Dust bin of a robot vacuum cleaner, pulled out rearward by 115. Sizes in mm from the floor, the centreline and the bin's front face.

- Recess: 91.1 to each side in front, 94.3 at 51 behind. The rear follows the body, radius 160 about a point 69.2 ahead. The belly is at 10 and rises toward the rim.
- Rails, tops at 14.4, reach in to 86.3 from the centreline in front, and to 89 at their end, 34.4 behind.
- Inlet: 60 left to 69 right, 21.5 to 36 up.
- The lid closes at 48.3. Its 2 mm hinge pins are 1.8 behind, 51.1 up; its side catches, 96 from the centreline and 37.8 to 47.8 behind, hook under 46.3.
- Latch button 34 wide, 77.3 behind, travel 3, on a spring.
- Roller 9 × 11 on a 2 × 18 pin, 63.3 behind, 12.2 up.
- At least 0.35 litres, 0.15 kg of dirt, visible from outside; it gets dropped.
- 100,000 a year.

The customer must see the dirt and will drop the bin, so it is moulded in clear polycarbonate; cheaper clear plastics such as polystyrene crack more easily. Outer walls and floor are 1.9 mm; the walls between the rooms taper from about 2 mm at the foot to 1.2 to 1.4 mm at the top. The one in front of the latch has to reach back to the button. Solid, it would be 4.2 mm thick at the foot and 3.4 mm at the top, and would sink and cool slowly. Upright grooves 1.7 mm deep on the latch's side leave 2.5 mm at the foot and 1.7 mm at the top, and the four ribs between them guide the button.

The rooms' inside corners are rounded by 1 mm, for strength and for easy wiping. Those where the steps for the rails, the roller's housing, the latch's post and the button's stops meet walls and floor are still sharp, and polycarbonate cracks from sharp corners when it is dropped: they need the same 1 mm before the mould is made. Only the corners on top of the stops stay as they are, since the button lands there, and the gap between housing and post, about 1 mm wide, gets a full round at its bottom. The model below still lacks these roundings.

The dirt chamber takes the front: about 180 × 61 × 36 mm, or 0.4 litres. Latch and spring have a compartment of their own behind it, so dust can't jam them.

Steps along the lower sides rest on the rails, with 0.3 mm of play beside them. The roller's pin snaps into seats from below, past a neck 0.05 mm narrower on each side, and needs no screws. Lugs at the front carry the hinge pins, and a lug at each side takes a lid catch.

The mould opens upward and downward with 0.6° of draft on the walls. Slides form the inlet and the hinge holes.

The model, in build123d:

```python
"""Bin. +x is its right, +y ahead, z up; the origin lies on the floor and the centreline, 69.2 ahead of the bin's front face."""

import math
from build123d import *

DRAFT = 0.6
COVE = 1
BODY_R, HEIGHT, BELLY = 160, 72, 10
BEVEL_R = 134
BEVEL_Z = 22
WING_ANGLE = 45  # the side wall ends and the bin's wall begins
THROAT_X = (-60, 69)
THROAT_Z = (21.5, 36)
BIN_Y, BIN_X, BIN_REAR, BIN_Z, BIN_T, CHAMBER_R = -69.2, 90.8, (94, -120.3), 48.3, 1.9, 151
LEDGE_X = (86.3, 89)
LEDGE_END = -104
LEDGE_Z = 14.4
POCKET = [(31, -133.5), (39.5, -158)]
LATCH_Y, LATCH_W, LATCH_FRONT, LATCH_Z, LATCH_TRAVEL, SHAFT_X = -146.5, 34, -136.8, 53, 3, 20.4
LATCH_SEAT = 38.5
LATCH_GROOVES = [(-19, -15), (-13, -8), (-6, 6), (8, 13), (15, 19)]  # their left and right sides; the fourth also clears the vestige of the button's gate
GROOVE = 1.7  # their depth in the wall ahead of the latch
LID_CATCH_X = 96
LID_CATCH_Y = (-117, -107)
LID_CATCH_Z = 46.3
TAIL_Y, TAIL_Z, TAIL_D, TAIL_W = -132.5, 12.2, 9, 11
AXLE_LIP = 0.05  # the neck under the roller pin's seats is narrower by this on each side; a thumb pushes the pin in
TRAY_Z = 49.3
HINGE_Y = -71
HINGE_X = 88.4
HINGE_Z = TRAY_Z + 1.8
ADD, CUT, KEEP, ASIDE = Mode.ADD, Mode.SUBTRACT, Mode.INTERSECT, Mode.PRIVATE
SIDES = (1, -1)


def polar(r, angle, x=0, y=0):
    return x + r * math.cos(math.radians(angle)), y + r * math.sin(math.radians(angle))


def pair(shape):
    return [shape, shape.mirror(Plane.YZ)]


def poly(*corners):
    """A polygon; a corner's third number is its radius."""
    with BuildSketch() as sketch:
        with BuildLine():
            Polyline(*[c[:2] for c in corners], close=True)
        make_face()
        for x, y, r in (c for c in corners if c[2:] and c[2]):
            fillet(sketch.vertices().sort_by_distance((x, y, 0))[0], r)
    return sketch.sketch


def symmetric(*half):
    return poly(*half, *[(-c[0], *c[1:]) for c in reversed(half)])


def rect(x0, x1, y0, y1, r=0):
    return poly((x0, y0, r), (x1, y0, r), (x1, y1, r), (x0, y1, r))


def patch(x, y, w, h, r=0):
    return rect(x - w / 2, x + w / 2, y - h / 2, y + h / 2, r)


def disc(r, x=0, y=0):
    with BuildSketch() as sketch:
        with Locations(Location((x, y, 0), (0, 0, 263))):
            Circle(r)
    return sketch.sketch


def wrap(*circles):
    """The outline round circles (x, y, r), given anticlockwise."""
    ways = [math.degrees(math.atan2(b[1] - a[1], b[0] - a[0]) - math.acos((a[2] - b[2]) / math.dist(a[:2], b[:2]))) for a, b in zip(circles, circles[1:] + circles[:1])]
    with BuildSketch() as sketch:
        with BuildLine():
            for k, (x, y, r) in enumerate(circles):
                before, after, (u, v, s) = ways[k - 1], ways[k], circles[(k + 1) % len(circles)]
                ThreePointArc(polar(r, before, x, y), polar(r, before + (after - before) % 360 / 2, x, y), polar(r, after, x, y))
                Line(polar(r, after, x, y), polar(s, after, u, v))
        make_face()
    return sketch.sketch


def band(r0, r1, a0, a1):
    with BuildSketch() as sketch:
        with BuildLine():
            for r in (r0, r1):
                ThreePointArc(*[polar(r, a) for a in (a0, (a0 + a1) / 2, a1)])
            for a in (a0, a1):
                Line(polar(r0, a), polar(r1, a))
        make_face()
    return sketch.sketch


def rise(sketches, z0, z1, draft=DRAFT, mode=ADD, on=Plane.XY, rim=0):
    """Extrudes from z0 to z1 above the plane; the sides lean in by the draft on the way. rim: the radius round its far end."""
    start = on.offset(z0)
    neutral = Plane(start.origin, z_dir=on.z_dir * math.copysign(1, z1 - z0))
    solids = []
    for face in (f for s in (sketches if isinstance(sketches, list) else [sketches]) for f in s.faces()):
        solid = Solid.extrude(start.location * face, on.z_dir * (z1 - z0))
        sides = [f for f in solid.faces() if abs(f.normal_at().dot(on.z_dir)) < 0.5]
        solid = solid.draft(sides, neutral, draft) if draft else solid
        solids.append(solid.fillet(rim, solid.faces().sort_by(Axis(neutral.origin, neutral.z_dir))[-1].edges()) if rim else solid)
    if mode != ASIDE:
        add(solids, mode=mode)
    return solids


def posts(points, d, z0, z1, draft=DRAFT, mode=ADD, on=Plane.XY, rim=0):
    """Round bosses or cored holes, d across at z0."""
    return rise([disc(d / 2, *p[:2]) for p in points], z0, z1, draft, mode, on, rim)


def corners(shape, inside=True, where=lambda edge: True):
    """The edges at which two of its faces meet in a sharp inside corner, or outside corner."""
    beside, found = {}, []
    for face in shape.faces():
        for edge in face.edges():
            beside.setdefault(edge, []).append(face)
    for edge, faces in beside.items():
        if len(faces) == 2 and where(edge):
            a, b = [face.normal_at(edge @ 0.4) for face in faces]
            if a.dot(b) < 0.6 and shape.is_inside(edge @ 0.4 + (a - b) * 0.02) == inside:
                found.append(edge)
    return found


def coved(room, r, where=lambda edge: True):
    """A room to be cut out, rounded so that it leaves no sharp inside corners."""
    return room.solid().fillet(r, corners(room.solid(), False, where))


def holes(points, d, z0, z1, on=Plane.XY):
    posts(points, d, z0, z1, 0, CUT, on)


def lathe(profile, at=(0, 0), start=263, arc=360):
    """A profile of (radius, z) revolved about an upright axis."""
    return Pos(*at) * Solid.revolve(Rot(0, 0, start) * Plane.XZ.location * poly(*profile).face(), arc, Axis.Z)


def keyhole(y, z, d, below):
    """A seat for a pin, seen along it, into which the pin snaps from underneath."""
    neck = d / 2 - AXLE_LIP
    return disc(d / 2, y, z) + poly((y - neck, z), (y - neck, z - d / 2), (y - d / 2 - 0.2, below), (y + d / 2 + 0.2, below), (y + neck, z - d / 2), (y + neck, z))


ACROSS = Plane.YZ  # sketches of (y, z), heights along x
AHEAD = Plane.XZ  # sketches of (x, z), heights along -y


def bin_outline(more=0):
    """The bin in plan, with the wings of its rear wall."""
    x, y = BIN_REAR
    body = symmetric((BIN_X + more, BIN_Y + more / 3), (x + more, y + more), (x + 10, y - 2 + more), (x + 10, -BODY_R - 10))
    return (body + band(BODY_R - 2.1 - more, BODY_R + 5, 180 + WING_ANGLE + 0.1 - more, 360 - WING_ANGLE - 0.1 + more)) & disc(BODY_R - 0.4 + 10 * more)


def ledge(more=0):
    return poly((LEDGE_X[0] - more, BIN_Y + 1), (LEDGE_X[1] - more, LEDGE_END - more), (BIN_REAR[0] + 0.8, LEDGE_END - more), (BIN_X + 1.5, BIN_Y + 1))


def bin_floor(up=0):
    end = BODY_R + 4
    return lathe([(0, BELLY + up), (BEVEL_R, BELLY + up), (end, BELLY + up + (BEVEL_Z - BELLY) * (end - BEVEL_R) / (BODY_R - BEVEL_R)), (end, HEIGHT), (0, HEIGHT)], start=90)


def pocket(more=0, r=2):
    """The latch's compartment at the back of the bin."""
    (x0, y0), (x1, y1) = POCKET
    return symmetric((x0 + more, y0 + more, r + more), (x1 + more, y1), (x1 + more, y1 - 10))


def chamber(more=0):
    """The dirt chamber in plan, at the floor."""
    x, y = BIN_X - BIN_T + more, BIN_Y - BIN_T + more
    flare = (BIN_REAR[0] - BIN_X) / (BIN_Y - BIN_REAR[1])
    return (symmetric((x - 10 - 0.6 * more, y), (x + 11 * flare, y - 10 - 0.6 * more), (x + 92 * flare, y - 90)) & disc(CHAMBER_R + more)) - pocket(1 - more)


(x, y), inside = BIN_REAR, disc(BODY_R - 0.4 - BIN_T)
shaft = rect(-SHAFT_X, SHAFT_X, -BODY_R, LATCH_FRONT + 0.1)
channel = (symmetric((x - BIN_T, y + 4), (x - BIN_T, y - BIN_T), (x + 8, y - BIN_T - 2), (x + 8, -BODY_R)) & inside) - disc(CHAMBER_R + 2.2) - pocket(1)
cells = (pocket(-1, 3) & inside) - rect(-SHAFT_X - 2, SHAFT_X + 2, -BODY_R, 0)
corner = poly((BIN_X - BIN_T, BIN_Y - BIN_T), (BIN_X - BIN_T - 7, BIN_Y - BIN_T), (BIN_X - BIN_T, BIN_Y - BIN_T - 6.6))
with BuildPart() as box:
    rise(bin_outline(), BELLY - 1, BIN_Z, -DRAFT)
    rooms = rise([chamber(), channel, cells, shaft & inside, *pair(corner)], BELLY - 1, BIN_Z + 1, -DRAFT, ASIDE)
    add([coved(room & bin_floor(BIN_T), COVE, lambda edge: edge.center().Z < BIN_Z) for room in rooms], mode=CUT)
    grooves = rise([rect(*ends, LATCH_FRONT - 2.4, LATCH_FRONT + 0.1 + GROOVE) for ends in LATCH_GROOVES], BELLY - 1, BIN_Z + 1, -DRAFT, ASIDE)
    add([coved(groove & bin_floor(BIN_T + 0.2), COVE, lambda edge: edge.center().Z < BIN_Z) for groove in grooves], mode=CUT)  # the ribs between them guide the button
    rise(pair(ledge(0.3 + BIN_T) & bin_outline(-0.1)), BELLY, LEDGE_Z + BIN_T + 0.1)
    rise(patch(0, TAIL_Y, TAIL_W + 11, TAIL_D + 5.4, 1), BELLY, TAIL_Z + 3)
    rise(patch(0, TAIL_Y, TAIL_W + 4.6, TAIL_D + 5, 1), BELLY, TAIL_Z + TAIL_D / 2 + 2.4)
    posts([(0, LATCH_Y)], 12, BELLY, LATCH_SEAT)
    rise(pair(rect(LATCH_W / 2 + 0.6, SHAFT_X + 1, LATCH_Y - 1, LATCH_Y + 1)), BELLY, LATCH_Z - 13 - LATCH_TRAVEL)  # the button's stops
    add(bin_floor(), mode=KEEP)
    rise(pair(ledge(0.3) + rect(BIN_X, x + 3, LEDGE_END - 0.3, BIN_Y + 1)), BELLY - 1, LEDGE_Z + 0.1, 1, CUT)  # the grooves that run on the chassis' ledges
    rise(patch(0, TAIL_Y, TAIL_W + 1, TAIL_D + 1.4), BELLY - 1, TAIL_Z + TAIL_D / 2 + 0.6, mode=CUT)
    rise(keyhole(TAIL_Y, TAIL_Z, 2, BELLY - 0.1), -9.2, 9.2, 0, CUT, ACROSS)
    posts([(0, LATCH_Y)], 8.4, BELLY, LATCH_SEAT - 1.8, mode=CUT)
    holes([(0, LATCH_Y)], 4.8, BELLY, LATCH_Z)
    rise(rect(*THROAT_X, *THROAT_Z, 2), -BIN_Y - 1, -BIN_Y + 3, 0, CUT, AHEAD)
    rise(pair(rect(x - 1, LID_CATCH_X - 0.2, *LID_CATCH_Y)), BIN_Z, LID_CATCH_Z, 0)  # lugs for the lid's catches
    lug = wrap((HINGE_Y, HINGE_Z, 2.1), (HINGE_Y - 4.5, BIN_Z - 0.5, 0.5), (HINGE_Y + 1.6, BIN_Z - 0.5, 0.5))
    for s in SIDES:
        rise(lug, s * (HINGE_X + 0.9), s * (BIN_X + 0.35), 0, on=ACROSS)  # hinge lugs
    holes([(HINGE_Y, HINGE_Z)], 2.2, -BODY_R, BODY_R, ACROSS)

result = box.part
```
